- Closes the tray that holds battery and circuit board inside a prosthetic shin.
- Datum: middle of the tray's lower end, at its rim. The rim is 148 mm long and 39 mm wide, with 3 mm corners.
- Six 2.2 mm tapping screws with 4.2 mm heads: 3.5, 71 and 144.5 mm along, 16 mm either side of the middle. Round each stands a collar 1 mm high, on which the lid stops.
- A sponge gasket runs round the rim, 1.5 mm thick, and must stay squeezed to about 1 mm between the screws too.
- A round damper, 34.5 mm across, swings close behind: along the middle, 3.5 mm above the rim is free. Beyond 17.5 mm from the middle, 6 mm is free.
- Rain and sweat get in. 1,000 a year.

The screws are up to 73.5 mm apart, and a thin flat lid would bow up between them and let go of the gasket. There is no height for a thicker lid: on its 1 mm collars, a 1.5 mm plate already reaches 2.5 of the 3.5 mm in the middle.

So the stiffness goes to the edges, where the damper can't reach. A rib 1.2 mm wide and 2.5 mm high runs along each side, right over the gasket. Under it the section is 4 mm high instead of 1.5, which is (4 / 1.5)³ = 19 times as stiff for its width. The ribs are 132 mm long and just clear the screw heads. Glass-filled PBT adds stiffness. The underside is flat, and edges and ribs have 1° of draft, so a simple open-and-shut mould does it.

The part in FreeCAD (millimetres):

```python
"""Housing lid. z = 0 is its underside, 1 mm above the tray's rim."""

import math

import FreeCAD as App
import Part
from FreeCAD import Vector

BOX_L = 148
BOX_W = 39
BOX_R = 3
LID_SCREWS = [(x, y) for x in (3.5, 71, BOX_L - 3.5) for y in (-16, 16)]
LID_T = 1.5
LID_RIB_W = 1.2
LID_RIB_H = 2.5
LID_RIB_END = 8
TAPER = math.tan(math.radians(1))


def lid_outline(inset, z):
    x0, x1 = BOX_R, BOX_L - BOX_R
    y = BOX_W / 2 - BOX_R
    centres = [(x1, y), (x0, y), (x0, -y), (x1, -y)]
    arcs = [
        Part.makeCircle(BOX_R - inset, Vector(cx, cy, z), Vector(0, 0, 1), 90 * i, 90 * (i + 1))
        for i, (cx, cy) in enumerate(centres)
    ]
    edges = []
    for i, arc in enumerate(arcs):
        following = arcs[(i + 1) % 4]
        edges += [arc, Part.makeLine(arc.Vertexes[-1].Point, following.Vertexes[0].Point)]
    return Part.Wire(edges)


def rib_outline(y, inset, z):
    x0, x1 = LID_RIB_END + inset, BOX_L - LID_RIB_END - inset
    half = LID_RIB_W / 2 - inset
    return Part.makePolygon([
        Vector(x0, y - half, z),
        Vector(x1, y - half, z),
        Vector(x1, y + half, z),
        Vector(x0, y + half, z),
        Vector(x0, y - half, z),
    ])


lid = Part.makeLoft([lid_outline(0, 0), lid_outline(LID_T * TAPER, LID_T)], True, True)

hole = 2.4
lid = lid.cut([
    Part.makeCone(hole / 2, hole / 2 + LID_T * TAPER, LID_T, Vector(x, y, 0))
    for x, y in LID_SCREWS
])

# ribs keep the gasket squeezed between the screws
ribs = []
for side in (1, -1):
    y = side * ((BOX_W - LID_RIB_W) / 2 - 0.1)
    ribs.append(Part.makeLoft(
        [rib_outline(y, 0, LID_T), rib_outline(y, LID_RIB_H * TAPER, LID_T + LID_RIB_H)],
        True,
        True,
    ))

result = lid.multiFuse(ribs).removeSplitter()
Part.show(result)
```
